This body holds a motor's optical encoder together: bearings, light source, lens and reading board must keep their places to a few hundredths of a millimetre. Depths count from its front face.

A spindle runs in two 6802 bearings (15 x 24 x 5), bonded in, from 1.5 to 6.5 mm and from 8 to 13 mm. It carries a glass disc, 37 mm across, from 15 to 16 mm. The board, 50 mm across, closes the rear at 18.5 mm on three M2 screws and two 2 mm dowels, all 22 mm from the axis. A 3 mm LED shines rearward through a 6 mm lens at 16 mm radius; its chip belongs 8.4 mm before the lens, and its two leads must reach the board insulated.

In front, a flat spring holds the body by two M2.5 screws, 36 mm apart. The spring's free ring starts at 24 mm radius and must be able to flex. Loads are only bearing drag. 20,000 a year.

Accuracy here means that bearing seat, disc chamber and board face share one axis, so I turn the body from bar in 6061-T6 and part it off. Aluminium machines fast and is stiff enough for such small loads.

The bearing seat is 24.02 mm, which leaves room for adhesive without squeezing the thin rings; a lip in front stops them. Behind it a 38 mm chamber gives the disc 0.5 mm all round.

The light path is one stepped hole. The LED enters from the front and the lens drops into a 6.05 mm seat from the rear, with its face at 12 mm, so the chip sits at 3.6 mm. Between them a 5.2 mm bore lets the beam through. A separate 3 mm hole takes the sleeved leads, and widens under the board to keep the solder off the metal.

The front rim is set back by 1 mm outside the screws, so the spring's ring can move freely.

The model, in FreeCAD:

```python
"""Encoder body."""

import math
import FreeCAD as App
import Part
from FreeCAD import Vector

BOARD_T = 1.6
SMALL_BEARING = (15, 24, 5, 17.9)
GLUE_PLAY = 0.02
LEAF_INNER_R = 18
BODY_R, BODY_L, BODY_STEP_R, CHAMBER_R, CHAMBER_AT, BODY_LIP_R = 25, 18.5, 21, 19, 13, 11
BOARD_SCREW_R, BOARD_THREAD, BODY_THREAD, TRACK_R, LAMP_WAY_R = 22, 5.2, 5.5, 16, 22
LENS_AT = 12
LENS_SEAT = 6.05
BEAM_D = 5.2
BEAM_FROM = 5.5
LAMP_AT = 1
LAMP_WAY_D = 3
PAD_ROOM = 1
PRELOAD_GAP = 1.5
BOARD_DOWEL_D = 2
BOARD_DOWEL_L = 6
PITCH = {2: 0.4, 2.5: 0.45, 3: 0.5, 4: 0.7, 5: 0.8, 6: 1}


def polar(radius, angle):
    return radius * math.cos(math.radians(angle)), radius * math.sin(math.radians(angle))


def circle_of(radius, count, first=0):
    return [polar(radius, first + k * 360 / count) for k in range(count)]


def taper(length, angle):
    return length * math.tan(math.radians(angle))


LEAF_INNER = circle_of(LEAF_INNER_R, 2, 90)
BOARD_SCREWS, BOARD_DOWELS = circle_of(BOARD_SCREW_R, 3, 30), [polar(BOARD_SCREW_R, angle) for angle in (60, 210)]


def half_section(points):
    """A face through (radius, z), to be revolved."""
    corners = [Vector(r, 0, z) for r, z in points]
    return Part.Face(Part.makePolygon(corners + corners[:1]))


def turned(points):
    """The solid of a half section, revolved about Z."""
    return half_section(points).revolve(Vector(0, 0, 0), Vector(0, 0, 1), 360)


def drill_depth(size, thread):
    return round(thread + 1.5 * PITCH[size] + 0.1, 1)


def tapped(size, thread):
    """A blind tapped hole that goes down from z = 0."""
    core, deep = (size - PITCH[size]) / 2, drill_depth(size, thread)
    return turned([(0, 0), (size / 2, 0), (size / 2, -thread), (core, -thread), (core, -deep), (0, -deep - taper(core, 20))])


def reamed(size, dowel):
    """A blind seat for so much of a dowel, which goes down from z = 0."""
    ream, drill = dowel + 0.5, dowel + 1
    return turned([(0, 0), (size / 2, 0), (size / 2, -ream), (size / 2 - 0.1, -ream), (size / 2 - 0.1, -drill), (0, -drill)])


SMALL_BEARING_AT = CHAMBER_AT - 2 * SMALL_BEARING[2] - PRELOAD_GAP
SMALL_SEAT_R = (SMALL_BEARING[1] + GLUE_PLAY) / 2
BOARD_DOWEL_SUNK = BOARD_DOWEL_L - BOARD_T
BODY_FRONT = [(BODY_STEP_R, 0), (BODY_STEP_R + 1, 1), (BODY_R - 0.3, 1), (BODY_R, 1.3)]
BODY_INSIDE = [(CHAMBER_R + 0.3, BODY_L), (CHAMBER_R, BODY_L - 0.3), (CHAMBER_R, CHAMBER_AT), (SMALL_SEAT_R + 0.3, CHAMBER_AT), (SMALL_SEAT_R, CHAMBER_AT - 0.5), (SMALL_SEAT_R, SMALL_BEARING_AT), (BODY_LIP_R, SMALL_BEARING_AT), (BODY_LIP_R, 0)]

body = turned([*BODY_FRONT, (BODY_R, BODY_L), *BODY_INSIDE])

# light path: emitter from the front, lens from the rear
body = body.cut(Part.makeCylinder(1.55, BODY_L + 2, Vector(TRACK_R, 0, -1)))
body = body.cut(Part.makeCylinder(2, LAMP_AT + 1, Vector(TRACK_R, 0, 0)))
for diameter, floor in ((BEAM_D, BEAM_FROM), (LENS_SEAT, LENS_AT)):
    body = body.cut(Part.makeCylinder(diameter / 2, CHAMBER_AT - floor, Vector(TRACK_R, 0, floor)))

# the emitter's leads
body = body.cut(Part.makeCylinder(LAMP_WAY_D / 2, BODY_L + 2, Vector(LAMP_WAY_R, 0, -1)))
# keeps their solder pads off the metal
body = body.cut(Part.makeCylinder(2, PAD_ROOM, Vector(LAMP_WAY_R, 0, BODY_L - PAD_ROOM)))

for x, y in BOARD_SCREWS:
    body = body.cut(tapped(2, BOARD_THREAD).translated(Vector(x, y, BODY_L)))
for x, y in BOARD_DOWELS:
    body = body.cut(reamed(BOARD_DOWEL_D, BOARD_DOWEL_SUNK).translated(Vector(x, y, BODY_L)))
for x, y in LEAF_INNER:
    hole = tapped(2.5, BODY_THREAD).rotated(Vector(0, 0, 0), Vector(1, 0, 0), 180)
    body = body.cut(hole.translated(Vector(x, y, 0)))

result = body.removeSplitter()
Part.show(result)
```
